This is the quad's face on the port side: the shell round two headlamps, between the grille and the wing.

Datum: the front of the flat steel nose plate, the quad's middle plane and the ground. All places are (out from the middle, up). The main lamp is 104 mm in diameter, at (372, 730), its face 68 mm ahead of the plate. The driving lamp is 86 mm, at (268, 705), 98 mm ahead. Both bolt to the plate, not to the shell, and their rims are 23 mm deep. The plate has screw holes at (212, 760), (325, 652) and (462, 705), for 4.8 mm tapping screws from behind.

The grille ends 186 mm out. The wing's outer flare needs one screw at (505, 680). A 104 × 8 mm running light is glued on below the lamps, facing forward; its 3 mm lead leaves the middle of its back. Stones, spray, sun; 20 a year.

Twenty a year of a doubly curved shell will not pay for a mould, so it is printed in PA12 powder and dyed; a dye can't flake off under stones as paint does.

The skin is 4 mm, thinning to some 2.6 mm where it bends back above the lamps, and sweeps back from the grille to the wing. It starts 0.6 mm beyond the grille's edge, so the two never rub. The lamps stand in a common pocket whose floor slopes back with the nose and gives the running light a flat seat. The lamp bores are 105 and 87 mm, half a millimetre clear all round and 24 mm deep. Behind the rims they narrow to 98 and 80.

Three solid posts of 13 mm reach back to the plate, with 4 mm holes 16 deep for the tapping screws. A lug on the outer edge takes the flare's screw.

The pocket's floor would shut off the running light's 3 mm lead, so a 5 mm hole goes square through it at (345, 663), behind the middle of the light; the light, 8 mm wide, covers it.

The part in CadQuery (millimetres):

```python
"""Port lamp surround.

x runs out from the quad's middle plane, y aft from the front axle and z up from the ground. The nose plate's front lies on y = -290.
"""

import math
import cadquery as cq

NOSE_Y = -290
FENDER_IN = 166
FENDER_OUT = 486
FRONT_WING = [  # the net of the front fender and flare, from the nose aft
    [(150, -440, 700), (215, -440, 690), (300, -430, 640), (440, -400, 590), (490, -370, 590), (533, -310, 585), (572, -270, 580), (610, -240, 575)],
    [(150, -390, 765), (215, -390, 760), (300, -385, 750), (440, -365, 745), (490, -345, 735), (533, -295, 712), (572, -255, 680), (610, -225, 650)],
    [(150, -290, 800), (215, -290, 805), (300, -290, 805), (440, -290, 830), (490, -280, 835), (533, -250, 805), (572, -215, 745), (610, -190, 690)],
    [(150, -160, 890), (215, -160, 890), (300, -160, 886), (440, -160, 894), (495, -160, 902), (538, -145, 868), (572, -120, 790), (610, -100, 725)],
    [(150, 0, 890), (215, 0, 890), (300, 0, 890), (440, 0, 890), (495, 0, 902), (538, 0, 870), (572, 0, 795), (610, 0, 730)],
    [(150, 150, 890), (215, 150, 890), (300, 150, 890), (440, 150, 892), (495, 150, 900), (538, 135, 862), (572, 115, 785), (610, 95, 720)],
    [(150, 300, 830), (215, 300, 810), (300, 300, 785), (440, 300, 765), (490, 295, 760), (533, 270, 745), (572, 235, 715), (610, 200, 670)],
    [(150, 380, 590), (215, 380, 590), (300, 380, 590), (440, 380, 590), (490, 375, 590), (533, 350, 585), (572, 300, 580), (610, 260, 575)],
]
FASCIA_ROWS = [(0, -452, 606, 738, 768, 800), (150, -446, 606, 738, 768, 800), (260, -402, 614, 762, 792, 806), (440, -342, 642, 800, 822, 828), (FENDER_OUT, -320, 662, 808, 826, 830)]  # x, face, chin, brow, crest, back
FASCIA_SEAM, FASCIA_WALL, LAMP_RECESS = 186, 4, [(467, 800, 4), (176, 727, 3), (214, 698, 10), (246, 648, 14), (326, 644, 40), (428, 668, 30), (450, 725, 60)]
GRILLE_SLOT = (212, 628, 648)  # half width, bottom, top
SURROUND_SCREWS = [(212, 760), (325, 652), (462, 705)]
LAMPS = {"Main": (372, -358, 730, 52), "Driving": (268, -388, 705, 43)}  # x, front, z, radius
FLARE_NOSE_SCREW = (505, 680)


def outline(work, corners):
    """Draws a closed wire from corners (u, v) or (u, v, radius)."""
    points = [cq.Vector(c[0], c[1]) for c in corners]
    for k, (p, corner) in enumerate(zip(points, corners)):
        r = corner[2] if len(corner) > 2 else 0
        start = p
        if r:
            back, on = (points[k - 1] - p).normalized(), (points[(k + 1) % len(points)] - p).normalized()
            half = back.getAngle(on) / 2
            start = p + back * (r / math.tan(half))
            middle = p + (back + on).normalized() * (r / math.sin(half) - r)
            end = p + on * (r / math.tan(half))
        work = work.lineTo(start.x, start.y) if k else work.moveTo(start.x, start.y)
        if r:
            work = work.threePointArc((middle.x, middle.y), (end.x, end.y))
    return work.close()


def bosses(d, centres, start, end):
    """Cylinders along y, from one coordinate to another."""
    return cq.Workplane("XZ", origin=(0, end, 0)).pushPoints(centres).circle(d / 2).extrude(end - start)


def peg(d, start, end):
    """A cylinder between two points."""
    way = end - start
    return cq.Solid.makeCylinder(d / 2, way.Length, start, way.normalized())


def box_between(low, high):
    return cq.Workplane("XY").box(*(b - a for a, b in zip(low, high)), centered=False).translate(low)


def wing_section(row):
    """The quadratic spline with the poles in row."""
    pairs = list(zip(row[1:-2], row[2:-1]))
    points = [row[0], *((a + b) * 0.5 for a, b in pairs), row[-1]]
    tangents = [(row[1] - row[0]) * 2, *(b - a for a, b in pairs), (row[-1] - row[-2]) * 2]
    edge = cq.Edge.makeSpline(points, tangents=tangents, parameters=[float(k) for k in range(len(points))], scale=False)
    return cq.Wire.assembleEdges([edge])


def wing_nose():
    """The foremost fifth of the inside face of the front fender and its flare."""
    net = [[cq.Vector(*p) for p in row] for row in FRONT_WING]
    between = [[a + (b - a) * f for a, b in zip(p, q)] for p, q in zip(net, net[1:]) for f in (0.25, 0.75)]
    rows = [net[0], *between[1:-1], net[-1]]
    # the poles run aft along the seams of a skin through the net
    seams = cq.Solid.makeLoft([cq.Wire.makePolygon(row) for row in rows]).Edges()
    tracks = [
        min(seams, key=lambda e: (e.startPoint() - p).Length + (e.endPoint() - q).Length)
        for p, q in zip(rows[0], rows[-1])
    ]
    first, last = tracks[0].paramAt(0.0), tracks[0].paramAt(1.0)
    stations = [first + (last - first) * k / 200 for k in range(41)]
    sections = [wing_section([t.positionAt(s, mode="parameter") for t in tracks]) for s in stations]
    return cq.Solid.makeLoft(sections).Faces()[0]


def fascia_skin(inset, back):
    def section(x, face, chin, brow, crest, rear):
        corners = [(back, chin + inset), (face + 10 + inset, chin + inset, 12 - inset), (face + inset, chin + 26, 30), (face + 4 + inset, brow, 15), (face + (NOSE_Y - face) * 0.4 + inset, crest - inset, 15), (back, rear - inset)]
        return outline(cq.Workplane("YZ", origin=(min(x, FENDER_OUT - inset), 0, 0)), corners).val()
    return cq.Workplane(obj=cq.Solid.makeLoft([section(*row) for row in FASCIA_ROWS], True))


def lamp_recess(grow):
    """The pocket for a pair of lamps; its floor sweeps back with the nose."""
    pocket = outline(cq.Workplane("XZ", origin=(0, NOSE_Y - 3, 0)), LAMP_RECESS)
    if grow:
        pocket = pocket.offset2D(grow)
    beyond = (
        cq.Workplane(cq.Plane(origin=(260, -380 + grow, 0), normal=(-0.32, 0.95, 0)))
        .rect(2000, 2000)
        .extrude(500)
    )
    return pocket.extrude(NOSE_Y - 3 + 500).cut(beyond)


room = (
    fascia_skin(FASCIA_WALL, NOSE_Y + 1)
    .cut(lamp_recess(FASCIA_WALL))
    .cut(bosses(13, SURROUND_SCREWS, -500, NOSE_Y + 1))
)

# ridge beside the bonnet
ridge_points = [(134, -424, 745), (190, -416, 745), (137, -414, 778), (172, -410, 772), (FENDER_IN + 1, NOSE_Y, 790), (FENDER_IN + 1, NOSE_Y, 846), (215, NOSE_Y, 840), (250, NOSE_Y, 802)]
ridge_faces = [(0, 1, 2), (1, 2, 3), (2, 3, 6), (2, 5, 6), (3, 6, 7), (1, 3, 7), (0, 1, 4), (1, 4, 7), (0, 2, 5), (0, 4, 5), (4, 5, 6, 7)]
ridge = cq.Solid.makeSolid(
    cq.Shell.makeShell(
        [
            cq.Face.makeFromWires(cq.Wire.makePolygon([cq.Vector(*ridge_points[i]) for i in face], close=True))
            for face in ridge_faces
        ]
    )
)

surround = fascia_skin(0, NOSE_Y).union(cq.Workplane(obj=ridge)).cut(room).cut(lamp_recess(0))

width, low, high = GRILLE_SLOT
slot = outline(
    cq.Workplane("XZ", origin=(0, -395, 0)),
    [(-1, low), (width, low, 3), (width - 14, high, 3), (-1, high)],
).extrude(105)
surround = surround.cut(slot)

# lug for the flare
wing = wing_nose()
behind_wing = cq.Solid.extrudeLinear(wing, cq.Vector(0, 200, 0))
screw_x, screw_z = FLARE_NOSE_SCREW
lug = cq.Workplane(obj=behind_wing).intersect(
    box_between((FENDER_OUT - 2, -360, screw_z - 12), (screw_x + 12, NOSE_Y - 4, screw_z + 12))
)
surround = surround.union(lug)

# its screw stands square to the flare
line = cq.Edge.makeLine(cq.Vector(screw_x, -500, screw_z), cq.Vector(screw_x, -250, screw_z))
inside = line.intersect(behind_wing).Edges()
flare_nose = min((p for e in inside for p in (e.startPoint(), e.endPoint())), key=lambda p: p.y)
normal = wing.normalAt(flare_nose)
normal = normal * math.copysign(1, normal.z)
surround = surround.cut(cq.Workplane(obj=peg(4, flare_nose + normal, flare_nose - normal * 16)))

for x, front, z, r in LAMPS.values():
    surround = surround.cut(bosses(2 * r - 6, [(x, z)], -500, NOSE_Y))
    surround = surround.cut(bosses(2 * r + 1, [(x, z)], -500, front + 24))
surround = surround.cut(bosses(4, SURROUND_SCREWS, NOSE_Y - 16, NOSE_Y))

# for the running light's lead, square through the pocket's floor
lead, way = cq.Vector(345, -351.4, 663), cq.Vector(-0.32, 0.95, 0)
surround = surround.cut(cq.Workplane(obj=peg(5, lead - way * 8, lead + way * 8)))

result = surround.cut(box_between((-10, -600, 500), (FASCIA_SEAM + 0.6, -200, 1000)))
```
